- Anchors one end of a spring unit inside a robot's aluminium upper arm.
- Arm: a boss 56 mm across with a blind hole, 25 H7 and 42 mm deep. The boss's face is the datum.
- Spring unit: a rod end whose ball has a 16 mm bore and is 21 mm wide; its middle stands 14 mm above the datum.
- The rod end must swing on its ball, and the ball must not turn on this part. An M8 screw and a heavy washer, 21 mm across, close the outer end.
- Pull: up to 5.1 kN, square to the hole, varying with every swing of the arm.
- 30 a year; it should never need to come out.

A pull of 5.1 kN at 14 mm from soft aluminium asks for a long, thick root. The shank is 25.05 mm across and 40 mm long, ground for a press fit in the H7 hole. Toward the hole's mouth it bears with about 36 MPa, tilting included.

A collar, 32 mm across and 3.5 mm thick, seats on the boss and puts the ball at its height. Beyond it the pin narrows to 15.96 mm for the ball. There the bending is 5.1 kN x 10.5 mm, which gives about 140 MPa round the tapped core. That is modest for 42CrMo4.

The pin ends 0.3 mm inside the ball's outer face. The washer therefore clamps the ball against the collar, not against the pin's end, and all swing happens on the sphere. The M8 thread is 17 mm deep. All of it is turned, and only the shank is ground.

If the shank met the collar in a sharp corner, a grinding wheel couldn't finish it. What it leaves there would catch on the hole's edge and hold the collar off the boss. So the shank has a relief groove beside the collar, 2 mm wide and 0.3 mm deep. The groove's corners are rounded by only 0.2 mm, which the program draws as bevels: the hole has no chamfer, and its edge stands just 0.27 mm off the groove's floor. Bending in the groove is 5.1 kN x 16 mm, which gives about 57 MPa, so the steel bears so small a radius. Between the groove and the bevel at its inner end, the shank bears over 37 mm, with about 36 MPa at the outer end, which the boss still takes easily.

CAD program (CadQuery, mm):

```python
"""Anchor pin."""

import cadquery as cq

BALANCER_Y = 262
ANCHOR_TOP = 248
ROD_END = (16, 21, 42, 64)  # ISO 12240-4: bore, width, head, centre to the end of its shank
PIN_SHANK = 25.05  # ground, and 0.05 tight
PIN_RELIEF = (2, 0.3, 0.2)  # the groove beside the collar, where the grinding wheel runs out: width, depth, radius of its corners (drawn as bevels), which clears the hole's edge
PIN_TAP = (8, 1.25, 17)  # thread, pitch, depth
PIN_TOP = ROD_END[1] / 2 - 0.3  # the pin ends inside the ball, so that its washer clamps the ball to the collar


def pin_profile(collar, shank):
    """A balancer pin; z = 0 is the middle of the rod end."""
    half = ROD_END[1] / 2
    width, depth, edge = PIN_RELIEF
    radius = PIN_SHANK / 2
    root = radius - depth
    under = -half - collar
    end = under - shank
    return [
        (0, end),
        (radius - 1, end),
        (radius, end + 1),
        (radius, under - width),
        (root + edge, under - width),
        (root, under - width + edge),
        (root, under - edge),
        (root + edge, under),
        (16, under),
        (16, -half - 1),
        (15, -half),
        (7.98, -half),
        (7.98, PIN_TOP - 0.5),
        (7.48, PIN_TOP),
        (0, PIN_TOP),
    ]


ANCHOR_PIN = pin_profile(BALANCER_Y - ROD_END[1] / 2 - ANCHOR_TOP, 40)

# Under a blind thread the core hole goes three pitches further
d, pitch, depth = PIN_TAP
result = (
    cq.Workplane("XZ")
    .polyline(ANCHOR_PIN)
    .close()
    .revolve(360, (0, 0), (0, 1))
    .faces(">Z")
    .workplane()
    .hole(d, depth)
    .faces(">Z")
    .workplane()
    .hole(d - pitch, depth + 3 * pitch)
)
```
